A pair of opera glasses needs a front plate that ties its two barrels together with their axes parallel and 62.5 mm apart; 2000 are wanted a year. Measured back from the plate's front face, each barrel end (32.5 mm outside) bears at 1.5 mm, and its cladding, 34.9 mm outside, ends at 1.6 mm and must have that end hidden, while a lens ring with a 37.5 mm rim and a 31.07 mm register comes through from the front and screws into the barrel, clamping the plate. Midway between the barrels and 6.3 mm above their axes, the 9.45 mm journal of a focus sleeve turns with its end 0.9 mm behind the front face, under up to 8 N of side load, and nothing of it may show from the front.

The plate must locate three axes and look clean from the front. I make it from 2 mm half-hard C260 brass, which polishes well. At 2000 a year a laser-cut blank is cheaper than a press tool, and milling both bores and the seat in one set-up keeps the axes true.

The 31.1 mm bores leave the registers 0.03 mm of play. Behind each, a recess 35.1 mm across and 0.5 mm deep takes the barrel end and covers the last 0.4 mm of cladding. The sleeve's seat is blind, 9.5 mm wide and 1.4 mm deep: it clears the sleeve's end by 0.3 mm and leaves a 0.6 mm floor. In 1.5 mm sheet that floor would be 0.1 mm.

The outline is all tangent arcs: 37.5 mm rings matching the lens rims, a low peak above and one arch below. The front edge is rounded to 1 mm.

The part in OpenSCAD (millimetres):

```openscad
// Front bridge.

$fn = 96;
eps = 0.01;

SPACING = 62.5;  // between the optical axes: adult eyes
FOCUS_UP = 6.3;  // focus axis above the optical axes
RIM_D = 37.5;
EDGE_R = 1;
FRONT_T = 2;
PEAK = 13;  // the front bridge's upper edge
PEAK_R = 10;
VALLEY_R = 13;
SEAT_D = 9.5;  // blind bearing of the focus sleeve
SEAT_DEEP = 1.4;
RECESS = 0.5;  // behind each bore, where its rim covers the end of the cladding
RECESS_PLAY = 0.2;
PASS = 0.1;
BARREL_WALL = 0.75;
STRIP_T = 1.05;
CEMENT = 0.15;  // elastic black polyurethane, on the bare brass and in the seams
BEZEL_THREAD = 31;
CLAD = BARREL_WALL + CEMENT + STRIP_T;
FRONT_RECESS_D = BEZEL_THREAD + 2 * CLAD + RECESS_PLAY;

function heading(a, b) = atan2(b.y - a.y, b.x - a.x);

// The centre of a hollow arc that touches two circles, on the left of the way from a to b.
function blend(a, ra, b, rb, radius) =
    let (
        far = norm(b - a),
        turn = acos((pow(far, 2) + pow(ra + radius, 2) - pow(rb + radius, 2)) / (2 * far * (ra + radius))),
        angle = heading(a, b) + turn
    )
    a + (ra + radius) * [cos(angle), sin(angle)];

// The points of an arc without its last one, where the next arc starts.
function arc(centre, r, from, to) =
    let (n = ceil($fn * abs(to - from) / 360))
    [for (i = [0 : n - 1])
        let (angle = from + (to - from) * i / n)
        centre + r * [cos(angle), sin(angle)]];

// Two rings and a boss, joined by tangent valleys above and by one arch below.
function bridge_outline(ring_d, boss_d, boss_up, valley_r, inset = 0) =
    let (
        ring = [SPACING / 2, 0],
        boss = [0, boss_up],
        r = ring_d / 2,
        b = boss_d / 2,
        valley = blend(boss, b, ring, r, valley_r),
        arch_r = (pow(SPACING, 2) / 4 - pow(r, 2)) / ring_d,
        arch = [0, -arch_r],
        crest = heading(boss, valley),
        shoulder = heading(ring, valley),
        foot = heading(ring, arch)
    )
    concat(
        arc(ring, r - inset, foot, shoulder),
        arc(valley, valley_r + inset, shoulder - 180, crest - 180),
        arc(boss, b - inset, crest, 180 - crest),
        arc([-valley.x, valley.y], valley_r + inset, -crest, -shoulder),
        arc(-ring, r - inset, 180 - shoulder, 180 - foot),
        arc(arch, arch_r + inset, -foot, 180 + foot)
    );

// The plate, its lower edge rounded all the way round.
module bridge_plate() {
    steps = $fn / 4;
    // height and inset of each layer
    layers = concat(
        [for (i = [0 : steps])
            let (angle = 90 * i / steps)
            [EDGE_R * (1 - cos(angle)), EDGE_R * (1 - sin(angle))]],
        [[FRONT_T, 0]]
    );
    n = len(bridge_outline(RIM_D, 2 * PEAK_R, PEAK - PEAK_R, VALLEY_R));
    top = (len(layers) - 1) * n;

    polyhedron(
        points = [
            for (layer = layers)
                for (p = bridge_outline(RIM_D, 2 * PEAK_R, PEAK - PEAK_R, VALLEY_R, layer[1]))
                    [p.x, p.y, layer[0]]
        ],
        faces = concat(
            [[for (i = [0 : n - 1]) i]],
            [[for (i = [n - 1 : -1 : 0]) top + i]],
            [for (k = [0 : len(layers) - 2], i = [0 : n - 1])
                let (j = (i + 1) % n)
                [k * n + i, (k + 1) * n + i, (k + 1) * n + j, k * n + j]]
        ),
        convexity = 6
    );
}

difference() {
    bridge_plate();

    for (x = [-SPACING / 2, SPACING / 2])
        translate([x, 0, 0]) {
            translate([0, 0, -eps])
                cylinder(d = BEZEL_THREAD + PASS, h = FRONT_T + 2 * eps);
            translate([0, 0, FRONT_T - RECESS])
                cylinder(d = FRONT_RECESS_D, h = RECESS + eps);
        }

    translate([0, FOCUS_UP, FRONT_T - SEAT_DEEP])
        cylinder(d = SEAT_D, h = SEAT_DEEP + eps);
}
```
